The front end of a drone's battery pack stands out of the craft and takes the knocks when a pack is dropped. It needs an end piece, 2,000 a year.
Datum: bottom middle of the pack's face, y rearward, z up, mm.
- Case behind it: a tray and a lid, already joined, that end together at y 3.5. Outside they measure 47 x 23.4, with walls 1 thick. Their long edges are rounded by 2.9 outside and 1.9 inside, and their sides lean in by 0.5 degrees above and below the seam between them, at z 20.4.
- Inside the case, a finger hollow rises from the tray's floor: its walls span x ±11, begin at y 3.8 and reach z 8.
- The case's inside is otherwise free as far as y 6.8.
- The material must be V-0, and showers must not get in at the joint.

Knocks and the flame demand point to V-0 PC-ABS. The cap is moulded, and its mould opens along the pack, so that face and lip leave it in one straight pull.

The face is 1.3 mm thick at the top and, as it leans with the case's draft, 1.15 mm at the bottom, a little more than the case's walls, and its outer edges are rounded by about 3 mm to spread a blow. The skirt ends at y 3.5, flush with tray and lid.

From there a lip, 1 mm thick, runs 3 mm into the case. It bridges the seam between tray and lid, and the adhesive in this lap keeps water out wherever the lip runs. The inside tapers by 1 degree to release from the core.

At the bottom the lip is cut away over x ±11.3, which leaves 0.3 mm beside the walls of the finger hollow. These 22.6 mm have no lap, so there the adhesive must also go on the skirt's end: it bonds to the tray's 1 mm edge and fills the 0.3 mm in front of the hollow's wall. Without it, showers get in.

The model, in build123d:

```python
"""Pack cap."""

import functools
from build123d import *

DRAFT = 0.5  # on tall walls
STEEP = 1.0  # on low walls and bosses
GAP = 0.3  # between moulded pieces
ROOT_R = 0.5
PACK_W, PACK_H, PACK_R, PACK_WALL = 47, 23.4, 3, 1
PACK_L = 163
GRIP_W = 20
GRIP_H = 7
SEAM_Z, SEAM_Y = PACK_H - PACK_R, 3.5  # the case's seams
LAP, LAP_GAP = 3, 0.1  # lid and cap are bonded in the tray by a lap


def rect(x0, x1, y0, y1, radius=0):
    with BuildSketch() as plan:
        with Locations(((x0 + x1) / 2, (y0 + y1) / 2)):
            RectangleRounded(abs(x1 - x0), abs(y1 - y0), radius) if radius else Rectangle(abs(x1 - x0), abs(y1 - y0))
    return plan.sketch


def block(x0, x1, y0, y1, z0, z1):
    with BuildPart() as solid:
        extrude(Pos(0, 0, z0) * rect(x0, x1, y0, y1), z1 - z0)
    return solid.part


def drafted(plan, z0, z1, widest, degrees=DRAFT):
    """A prism from z0 to z1 that has the plan's size at the level widest and tapers away from it."""
    with BuildPart() as prism:
        if z0 < widest:
            extrude(Pos(0, 0, widest) * plan, widest - z0, taper=degrees)
            mirror(about=Plane.XY.offset(widest), mode=Mode.REPLACE)
        if z1 > widest:
            extrude(Pos(0, 0, widest) * plan, z1 - widest, taper=degrees)
    return prism.part


def along_y(section, y0, y1):
    """A section drawn in x and z, run from y0 to y1."""
    with BuildPart() as solid:
        extrude(Plane.XZ.offset(-y0) * section, y1 - y0, dir=(0, 1, 0))
    return solid.part


def inside_corners(part):
    """The edges along which two faces meet in a sharp hollow corner."""
    first, corners = {}, ShapeList()
    for face in part.faces():
        for edge in face.edges():
            normal = face.normal_at(edge @ 0.5)
            if first.setdefault(edge, normal).cross(normal).dot(edge % 0.5) > 0.7:
                corners.append(edge)
    return corners


def pack_solid(inset=0.0):
    with BuildPart() as solid:
        add(drafted(rect(-PACK_W / 2 + inset, PACK_W / 2 - inset, inset, PACK_L - inset, PACK_R + 0.3 - inset), inset, PACK_H - inset, SEAM_Z))
        levels = solid.edges().group_by(Axis.Z)
        fillet(levels[0] + levels[-1], PACK_R - 0.1 - inset)
    return solid.part


@functools.cache
def make_pack_cap():
    """The pack's face. Its lip enters tray and lid, and gives way to the finger grip."""
    lip = lambda inset: rect(-PACK_W / 2 + inset + 0.1, PACK_W / 2 - inset - 0.1, inset, PACK_H - inset, PACK_R + 0.2 - inset)
    with BuildPart() as cap:
        add(pack_solid())
        add(block(-PACK_W, PACK_W, 0, SEAM_Y, 0, PACK_H), mode=Mode.INTERSECT)
        add(along_y(lip(PACK_WALL + LAP_GAP), SEAM_Y, SEAM_Y + LAP))
        extrude(Plane.XZ.offset(-SEAM_Y - LAP) * lip(2 * PACK_WALL + LAP_GAP), SEAM_Y + LAP - PACK_WALL - 0.3, taper=STEEP, mode=Mode.SUBTRACT)
        fillet(inside_corners(cap.part).group_by(Axis.Y)[0], ROOT_R)
        add(block(-GRIP_W / 2 - PACK_WALL - GAP, GRIP_W / 2 + PACK_WALL + GAP, SEAM_Y, SEAM_Y + LAP, 0, GRIP_H), mode=Mode.SUBTRACT)
    return cap.part


result = make_pack_cap()
```
